- Covers the root of a robot's upper arm: the yoke that joins a fork's two cheeks, and the motor drive behind it. Two a robot, 100 a year.
- Datum: the shoulder's pitch axis (z); x along the upper arm.
- Between the cheeks swings a barrel of 51 mm radius, 89 mm high, with an 88 mm round neck, 120 degrees each way.
- Cheeks: inner faces at z ±45; from x 61.5 on they step in to meet the yoke, as far as z ±33 and within y ±23. Separate caps cover them as far as x 92.
- Yoke: x 76 to 88, within y ±30 and z ±35, with M3 threads that face the barrel at y 0, z −20 and at y 20, z 0.
- The drive, 80 mm across, turns inside the cover from x 88 onward.
- The next cover begins at x 175.5 and turns 170 degrees each way against this one.
- A 4 mm cable comes from one cheek at about x 65 and dives to the arm's middle.

One end of this cover has to clear a swinging barrel, and the other has to be round. So the section changes along the arm, from nearly square at the fork to an 87 mm circle at x 174.5, where the next cover turns against it. With a 2 mm skin, the drive has 1.5 mm of air round it.

Facing the barrel I add an inner wall with a hollow shape. In the middle it stands 60 mm from the axis, curving to about 55 at the cheeks, so the barrel's round clears it by at least 3 mm, and the wider root of its neck by about 2 mm at full swing. Toward the sides it falls back to about 85 mm, because the neck arrives there at full swing.

Two M3 screws pass through wells in that wall to the yoke, and the caps and barrel hide them. A 10 mm wide slot lets the cable through.

That wall makes the shell a hollow with undercuts from both ends, so I sinter it in PA12 and paint it.

The part in CadQuery (millimetres):

```python
"""Shoulder fork shell. Covers a fork's yoke and the roll drive behind it."""

import math
import cadquery as cq

CLEAR = 3.4
WELL = 6.4
SEAM = 0.6
SKIN = 2
YOKE_X = 76
CAP_END = 92
SLEEVE_SCREWS = [(0, -20), (20, 0)]
FORK_SCOOP = [(-60, 106, 50), (0, 60, 200), (60, 106, 50)]  # y, how far it reaches, radius
UPPER_SEAM = 175
CUFF_SEAM = (158, 43.6, 44.6)
CUFF_HOLE = 164
PIN_HOLE = 3
FORK_ROWS = [  # x, half width, half height, fullness
    (-56, 56, 61, 6), (14, 55, 61, 6), (45, 48, 59.5, 5), (70, 45, 57, 4), (92, 44, 52, 3), (125, 43.5, 46.5, 2.3),
    (UPPER_SEAM - 0.5, 43.5, 43.5, 2),
]
FAR = 900

gap = 45


def cross_section(x, y, z, n):
    """The outline across x, of half width y and half height z. n: 2 is an ellipse, 6 nearly square."""
    edges = []
    for high in (z, -z):
        turns = [k * math.pi / 400 for k in range(401)]
        rise = [abs(math.sin(t)) ** (2 / n) if 0 < k < 400 else 0 for k, t in enumerate(turns)]
        fine = [cq.Vector(x, y * math.copysign(abs(math.cos(t)) ** (2 / n), math.cos(t)), high * r) for t, r in zip(turns, rise)]
        run = [0]
        for a, b in zip(fine, fine[1:]):
            run.append(run[-1] + (b - a).Length)
        points, i = [fine[0]], 0
        for k in range(1, 16):
            s = run[-1] * k / 16
            while run[i + 1] <= s:
                i += 1
            points.append(fine[i] + (fine[i + 1] - fine[i]) * ((s - run[i]) / (run[i + 1] - run[i])))
        points.append(fine[-1])
        ways = [cq.Vector(0, 0, math.copysign(run[-1] / 16, way * high)) for way in (1, -1)]
        edges.append(cq.Edge.makeSpline(points, tangents=ways, parameters=list(range(17)), scale=False))
    return cq.Wire.assembleEdges(edges)


def closing(row, depth):
    """Rows that close an end over depth: a barrel about z."""
    x, y, z, n = row
    return [(x + depth * (1 - math.sqrt(1 - f * f)), y * f, z * (1 - (1 - f) ** 4 * 0.5), n)
            for f in (0.12, 0.2, 0.3, 0.4, 0.5, 0.6, 0.7, 0.8, 0.87, 0.93, 0.97, 0.99, 1)]


def even(rows):
    """Rows at even steps, on curves that pass through the given ones and never overshoot them."""
    steps = [math.hypot(b[0] - a[0], max(abs(b[1] - a[1]), abs(b[2] - a[2]))) for a, b in zip(rows, rows[1:])]
    rates = [[(v - u) / h for u, v in zip(a, b)] for a, b, h in zip(rows, rows[1:], steps)]
    slopes = [rates[0], *([2 * p * q / (p + q) if p * q > 0 else 0 for p, q in zip(a, b)] for a, b in zip(rates, rates[1:])), rates[-1]]
    out, count = [], 24
    for i in range(count):
        s, k = i * sum(steps) / (count - 1), 0
        while k < len(steps) - 1 and s > steps[k]:
            s, k = s - steps[k], k + 1
        t, h = s / steps[k], steps[k]
        out.append([(1 + 2 * t) * (1 - t) ** 2 * a + t * (1 - t) ** 2 * h * p + t * t * (3 - 2 * t) * b + t * t * (t - 1) * h * q
                    for a, b, p, q in zip(rows[k], rows[k + 1], slopes[k], slopes[k + 1])])
    return out


def fork_body(wall=0):
    """A smooth solid along x through the fork's rows, or with wall the room inside it."""
    rows = []
    for k, (x, y, z, n) in enumerate(FORK_ROWS):
        before, after = FORK_ROWS[max(k - 1, 0)], FORK_ROWS[min(k + 1, len(FORK_ROWS) - 1)]
        dy, dz = ((after[i] - before[i]) / (after[0] - before[0]) for i in (1, 2))
        rows.append((x, y - wall * math.hypot(1, dy), z - wall * math.hypot(1, dz), n))
    first, last = rows[0], rows[-1]
    start = closing((first[0] + wall, *first[1:]), -first[0] - wall)
    end = (last[0] + (1 if wall else 0), *last[1:])
    sections = [cross_section(*row) for row in even([*start, *rows[1:-1], end])]
    return cq.Workplane(obj=cq.Solid.makeLoft(sections))


def fork_scoop(wall=0):
    """The hollow between a fork's cheeks that the barrel and its neck swing in."""
    high, sections = gap + 1, []
    for y, reach, r in FORK_SCOOP:
        x = reach + wall * (1.5 if y else 1)
        side = x - r + math.sqrt(r * r - high * high)
        sections.append(
            cq.Workplane("XZ", origin=(0, y, 0))
            .moveTo(side, -high)
            .threePointArc((x, 0), (side, high))
            .lineTo(-70, high)
            .lineTo(-70, -high)
            .close()
            .val()
        )
    return cq.Workplane(obj=cq.Solid.makeLoft(sections))


screw_posts = (
    cq.Workplane("YZ", origin=(YOKE_X - 40, 0, 0))
    .pushPoints(SLEEVE_SCREWS)
    .circle((WELL + 3.2) / 2)
    .extrude(40)
)
room = fork_body(SKIN).cut(fork_scoop(SKIN)).cut(screw_posts)

cheek = cq.Workplane("XY", origin=(-FAR, 0, gap)).box(FAR + CAP_END, 2 * FAR, FAR - gap, centered=(False, True, False))

opening = cq.Workplane("YZ", origin=(30, 0, 0)).center(0, gap).slot2D(24, 10, 90).extrude(YOKE_X - 11 - 30)

screw_holes = cq.Workplane("YZ").pushPoints(SLEEVE_SCREWS).circle(CLEAR / 2).extrude(YOKE_X)
screw_wells = cq.Workplane("YZ").pushPoints(SLEEVE_SCREWS).circle(WELL / 2).extrude(YOKE_X - 3)

# A groove round the cover, which is an ellipse of these half sizes there
seam_x, wide, high = CUFF_SEAM
ring_seam = (
    cq.Workplane("YZ", origin=(seam_x - SEAM / 2, 0, 0))
    .circle(high + 6)
    .ellipse(wide - SEAM, high - SEAM)
    .extrude(SEAM)
)

pin_hole = cq.Workplane("XZ", origin=(CUFF_HOLE, -50, 0)).circle(PIN_HOLE / 2).extrude(-12)

result = (
    fork_body()
    .cut(room)
    .cut(cheek)
    .cut(cheek.mirror("XY"))
    .cut(fork_scoop())
    .cut(opening)
    .cut(screw_holes)
    .cut(screw_wells)
    .cut(ring_seam)
    .cut(pin_hole)
)
```
